Two ducts on one side of a quadcopter need a shared cushion against walls, with 50 N sideways as the worst push.

Datum: midway between the duct axes, x outward, z = 0 at the ducts' feet.

- Ducts at (0, ±47.5), 80.4 to 80.7 mm outside, flaring near the top. A ledge starts at z = 24.7.
- Posts, 4 mm across, at (0, ±92) and (38.5, ±25.3).
- Ring plate from z = 25.5, reaching 47.4 mm from each duct axis.
- Under each post, a spoke end 6.4 wide, reaching 47.7 mm from the duct axis, top at z = 1.5.
- From each axis a spoke runs inboard, 30 degrees from x toward the middle, with leads up to z = 4.1. Above it the duct has a rib, 1.4 wide, down to z = 21.5 and out to radius 44.5.
- A video unit's side at x = −44. Its card and USB plug, at z = 21 and within y = ±15, need about 15 mm of room.
- Sleeves, 7.2 mm across, at (−47.5, ±25), from z = 1.5 to 12.9.
- No glue or screws; 6,000 a year, one shape for both sides.

Foam sheet 24 mm thick fills the height below the ledge. I have it contour cut on a router, from above and below, so no mould is needed.

Round each duct the foam is 99 mm across, which puts it 2.1 mm outside the ring plate's furthest point and 1.8 mm outside the spoke ends, which reach further. The 78.7 mm bores stretch about 2% over the ducts and grip them. Slots let the posts in from the bore and leave 3 mm of foam outside them. The top of each bore is countersunk for the flare.

The two circles overlap by 4 mm, and a bridge on the outer side fills the waist between them. It has a triangular hole.

Underneath, recesses clear the spoke ends, and channels 10 mm wide and 5.5 high pass the leads. Short slots in the top take the ducts' ribs. The inner waist is cut back 7.5 mm deep from the top, so a plug can reach the video unit. Lower down, the foam overlaps the two inboard sleeves by 0.5 mm as cut and by about 1.3 mm once stretched; being soft, it gives way there.

The model, in build123d:

```python
"""Bumper."""

from math import atan2, cos, degrees, radians, sin, tan
from build123d import *

ROTOR_X, ROTOR_Y = 63, 47.5
SPOKE_ANGLE, SPOKE_PITCH = 30, 120  # the inboard spoke, from x; between spokes
POST_R = 44.5  # from the rotor axis
POST_D = 4
SKIRT = 1.5  # duct and bumper reach so far below the top of the spokes
KEY_SLOT_L = 10
KEY_SLOT_H = 3.5
FOAM_OD, FOAM_ID, FOAM_H, FOAM_BRIDGE, FOAM_R = 99, 78.7, 24, 33, 2.6  # the bore stretches 2% over the duct
FOAM_MOUTH_D, FOAM_MOUTH_ANGLE = 83, 30  # countersunk for the duct's flare
FOAM_HOLE = (13.5, 25.5, 7.3)  # apex, base, half of the base
SCALLOP_R, SCALLOP_W, SCALLOP_END, SCALLOP_H = 42.5, 36, 19, 7.5  # room for the video unit's card and USB-C plug
BELOW = (Align.CENTER, Align.CENTER, Align.MAX)


def polar(r, angle, about=(0, 0)):
    return about[0] + r * cos(radians(angle)), about[1] + r * sin(radians(angle))


def rounded(corners):
    """A face through corners (x, y, radius)."""
    with BuildSketch(mode=Mode.PRIVATE) as face:
        with BuildLine():
            Polyline([c[:2] for c in corners], close=True)
        make_face()
        for x, y, r in corners:
            if r:
                fillet(face.vertices().sort_by_distance((x, y, 0))[0], r)
    flat = face.sketch.face()
    return flat if flat.normal_at().Z > 0 else -flat


def hollows(sketch):
    """The sharp inside corners of the outline that a sketch has so far."""
    edges = sketch.face().outer_wire().order_edges()
    way = sum((e @ t).cross(e @ (t + 0.25)).Z for e in edges for t in (0, 0.25, 0.5, 0.75))
    corners = [a @ 1 for a, b in zip(edges, edges[1:] + edges[:1]) if (a % 1).cross(b % 0).Z * way < -0.02 * abs(way)]
    return [v for v in sketch.vertices() if any((Vector(v) - p).length < 1e-4 for p in corners)]


ROTORS = {"front left": (1, -1), "front right": (-1, -1), "rear right": (-1, 1), "rear left": (1, 1)}


def rotor_at(sx, sy, z=0):
    return Location((sx * ROTOR_X, sy * ROTOR_Y, z), (0, 0, degrees(atan2(-sy * sin(radians(SPOKE_ANGLE)), -sx * cos(radians(SPOKE_ANGLE))))))


def on_rotor(sx, sy, r, angle):
    p = (rotor_at(sx, sy) * Pos(*polar(r, angle))).position
    return p.X, p.Y


POSTS = [on_rotor(*s, POST_R, a) for s in ROTORS.values() for a in (SPOKE_PITCH, -SPOKE_PITCH)]
RING_HOLES = [(x - ROTOR_X, y) for x, y in POSTS if x > 0]
PAIR = [(0, -ROTOR_Y), (0, ROTOR_Y)]  # the two ducts of one side, about their middle
POST_WAYS = [(y, degrees(atan2(py - y, px))) for _, y in PAIR for px, py in RING_HOLES if py * y > 0]  # duct's y, direction of the post
LEAD_WAYS = [(y, 180 + SPOKE_ANGLE * (1 if y > 0 else -1)) for _, y in PAIR]
RECESS_W, LEAD_WAY_W, FOAM_WAY_H = 7.2, 10, 5.5


def scallop():
    """Seen from above: the inner waist, set back under the ring plate."""
    with BuildSketch(mode=Mode.PRIVATE) as room:
        with Locations((-SCALLOP_END, 0)):
            Rectangle(FOAM_OD / 2 + 2 * FOAM_R - SCALLOP_END, SCALLOP_W, align=(Align.MAX, Align.CENTER))
        with Locations(*PAIR):
            Circle(SCALLOP_R, mode=Mode.SUBTRACT)
        fillet(room.vertices(), FOAM_R)
    return room.sketch.face()


apex, base, half = FOAM_HOLE
room = scallop()
hole = rounded([(apex, 0, FOAM_R), (base, -half, FOAM_R), (base, half, FOAM_R)])
with BuildPart() as foam:
    with BuildSketch() as plan:
        with Locations(*PAIR):
            Circle(FOAM_OD / 2)
        Rectangle(FOAM_BRIDGE, ROTOR_Y, align=(Align.MIN, Align.CENTER))
        fillet([v for v in hollows(plan) if v.X > 0], 15)
        fillet([v for v in hollows(plan) if v.X < 0], 3)
        add(hole, mode=Mode.SUBTRACT)
        with Locations(*PAIR):
            Circle(FOAM_ID / 2, mode=Mode.SUBTRACT)
        with Locations(*[Location((0, y), a) * Pos(POST_R - 3.5, 0) for y, a in POST_WAYS]):
            SlotOverall(2 * 3.5 + POST_D, 2 * FOAM_R, mode=Mode.SUBTRACT)  # round the posts
    extrude(amount=FOAM_H)
    with Locations(*[(x, y, FOAM_H) for x, y in PAIR]):
        Cone(FOAM_ID / 2 - 1, FOAM_MOUTH_D / 2, ((FOAM_MOUTH_D - FOAM_ID) / 2 + 1) / tan(radians(FOAM_MOUTH_ANGLE)), align=BELOW, mode=Mode.SUBTRACT)
    extrude(Pos(0, 0, FOAM_H) * room, amount=SCALLOP_H, dir=(0, 0, -1), mode=Mode.SUBTRACT)
    with BuildSketch(Plane.XY.offset(FOAM_H)):  # for the ducts' keys
        with Locations(*[Location((0, y), a) * Pos(POST_R - 4, 0) for y, a in LEAD_WAYS]):
            SlotOverall(KEY_SLOT_L, 2 * FOAM_R)
    extrude(amount=-KEY_SLOT_H, mode=Mode.SUBTRACT)
    with BuildSketch():  # over the spokes' ends
        with Locations(*[Location((0, y), a) * Pos(POST_R - 4, 0) for y, a in POST_WAYS]):
            SlotCenterToCenter(8, RECESS_W)
    extrude(amount=SKIRT, mode=Mode.SUBTRACT)
    with BuildSketch():  # over the inboard spokes and their leads
        with Locations(*[Location((0, y), a) * Pos(POST_R, 0) for y, a in LEAD_WAYS]):
            Rectangle(14, LEAD_WAY_W)
    extrude(amount=FOAM_WAY_H, mode=Mode.SUBTRACT)

result = foam.part
```
